A fold-out stabiliser leg on a glass lifter swings 90° about a 16 mm bolt, from pointing rearward to pointing straight out. This part holds the bolt's lower end to the chassis wall and ends the swing both ways. The bolt leans 12° from the vertical wall; measured square to the bolt, the wall is 43 mm from its axis at the part's underside. The leg's underside runs 0.5 mm above the part and carries a screw head, 10 mm across and 6 mm high, 26 mm from the axis along the leg. A 1.5 kN push at the roller, 401 mm out, pulls the bolt away from the wall here with about 12 kN. 300 a year, one for each side of 150 machines.

The load lies in the plane of the part, so a flat lug of 8 mm S355, laser-cut and welded on edge to the wall, suits it. The 16 mm bore then bears 12,000 / (16 × 8) = 94 MPa.

The swing stop costs nothing extra: a quarter-circle slot, 10.5 mm wide on a 26 mm radius, is cut in the same pass. The screw head dips 5.5 mm into it and meets its ends at 0° and 90°. Between bore and slot 12.7 mm of steel remains, on the side where the bolt pulls. Outside the slot, the 38 mm rounded end leaves 6.7 mm.

The root edge is cut square. Because of the 12° lean it opens 1.7 mm at the upper face, which the weld fills. Turned over, the same lug fits the other side.

CAD program (CadQuery, mm):

```python
"""Lower leg lug."""

from math import cos, radians, sin
import cadquery as cq

CAP_HEAD = {3: (5.5, 3, 2.5), 4: (7, 4, 3), 5: (8.5, 5, 4), 6: (10, 6, 5), 8: (13, 8, 6), 10: (16, 10, 8), 12: (18, 12, 10)}  # ISO 4762
PAN_HALF = 155
LEG_AT = (248, 203, 138)
LEG_LEAN = 12
LEG = 40
LEG_SWING = 90
LEG_LUG_R = 38
LEG_LUG_T = 8
LEG_PLAY = 0.5
LEG_STOP_R = 26
LEG_BOLT = (16, 60)


def polar(r, angle):
    return r * cos(radians(angle)), r * sin(radians(angle))


def arc_slot(r, first, last, w, depth):
    """A round-ended slot along an arc about the origin."""
    inner, outer, middle = r - w / 2, r + w / 2, (first + last) / 2
    return (
        cq.Workplane("XY")
        .moveTo(*polar(outer, first))
        .threePointArc(polar(outer, middle), polar(outer, last))
        .tangentArcPoint(polar(inner, last), relative=False)
        .threePointArc(polar(inner, middle), polar(inner, first))
        .tangentArcPoint(polar(outer, first), relative=False)
        .close()
        .extrude(depth)
    )


LEG_FACE = LEG / 2 + LEG_PLAY


def leg_lug(z):
    """A lug whose edge at height z meets the chassis wall."""
    root = (LEG_AT[1] - PAN_HALF + z * sin(radians(LEG_LEAN))) / cos(radians(LEG_LEAN))
    return (
        cq.Workplane("XY")
        .moveTo(-LEG_LUG_R, root)
        .lineTo(-LEG_LUG_R, 0)
        .threePointArc((0, -LEG_LUG_R), (LEG_LUG_R, 0))
        .lineTo(LEG_LUG_R, root)
        .close()
        .moveTo(0, 0)
        .circle(LEG_BOLT[0] / 2)
        .extrude(LEG_LUG_T)
    )


result = leg_lug(-LEG_FACE - LEG_LUG_T).cut(
    arc_slot(LEG_STOP_R, -LEG_SWING, 0, CAP_HEAD[6][0] + 0.5, LEG_LUG_T)  # limits the swing
)
```
